The table top covers the rear part of an open side-table frame and should lie flush with it, with a 0.5 mm dark line round it. Glued in, it also keeps the frame square.

Datum: centre of the table, in its upper surface; rear is plus.

- Side rails' inner faces at ±215.5 mm, rear rail's at +215.5 mm. Each has a groove 6 mm high and 8 mm deep, centred 8 mm down. The side grooves start at -66 mm.
- Rear legs: 30 mm square, edges rounded to 1.5 mm, centred at ±227.5 and +227.5 mm.
- Front: a separate 5 mm edging is glued on and finishes at -67.5 mm.
- Below: a fixed bar has its upper face 16 mm down. Folded cloth needs 3 mm above it.

Load: 200 N anywhere, including the middle of the free front edge. Humidity swings from 30 to 65 % over the year. The surface must suit dark, figured 1960s furniture at modest cost, and be refreshable at home. We make 200 a year.

A solid panel glued on three sides would try to move nearly 3 mm across its depth between seasons, and split. Plywood hardly moves, and costs less than solid rosewood. I choose 12 mm sheet, bought veneered in rosewood and then oiled. It leaves 4 mm above the bar.

With 200 N at the middle of the front edge, and only 150 mm of depth counted, the stress is 200 x 430 / 4 / 3,600 mm³, about 6 MPa.

The board is 430 mm wide and starts at -62.5 mm, which leaves room for the edging. A 5.9 mm tongue on three edges reaches 7 mm into the grooves, with 1 mm to spare at the tip. On 100 mm of tongue, 200 N makes only 0.34 MPa of shear. The rear corners are notched 0.5 mm clear of the legs.

It is routed face down, with both cheeks of the tongue measured from the show face. Variation in the sheet's thickness then ends up underneath, and the top stays flush.

The model, in OpenSCAD:

```openscad
// Top. The origin is the middle of the table, in the upper face.

$fn = 96;

WIDTH = 485;
LEG = 30;
LEG_R = 1.5;
RAIL_T = 24;
CORNER = (WIDTH - LEG) / 2;  // middle of the table to the middle of a leg or rail
INNER = CORNER - RAIL_T / 2;
GLUE_PLAY = 0.1;
TOP_T = 12;
TOP_DEPTH = 283;
REVEAL = 0.5;  // dark line between top and frame; it takes up their errors, so that the rails still close up against the legs
TOP_EDGE = INNER - REVEAL;
LIPPING = 5;
TOP_FRONT = INNER - TOP_DEPTH;
CORE_FRONT = TOP_FRONT + LIPPING;
GROOVE_W = 6;
GROOVE_DEPTH = 8;
GROOVE_DROP = 8;
TONGUE_T = GROOVE_W - GLUE_PLAY;
TONGUE_EDGE = INNER + GROOVE_DEPTH - 1;
EPS = 0.01;

module core() {
    translate([-TOP_EDGE, CORE_FRONT, -TOP_T])
        cube([2 * TOP_EDGE, TOP_EDGE - CORE_FRONT, TOP_T]);
}

module tongue() {
    translate([-TONGUE_EDGE, CORE_FRONT, -GROOVE_DROP - TONGUE_T / 2])
        cube([2 * TONGUE_EDGE, TONGUE_EDGE - CORE_FRONT, TONGUE_T]);
}

module legs() {
    for (x = [-CORNER, CORNER])
        translate([x, CORNER, -TOP_T - EPS])
            linear_extrude(TOP_T + 2 * EPS)
                offset(r = LEG_R + REVEAL)
                    offset(delta = -(LEG_R + REVEAL))
                        square(LEG + 2 * REVEAL, center = true);
}

difference() {
    union() {
        core();
        tongue();
    }
    legs();
}
```
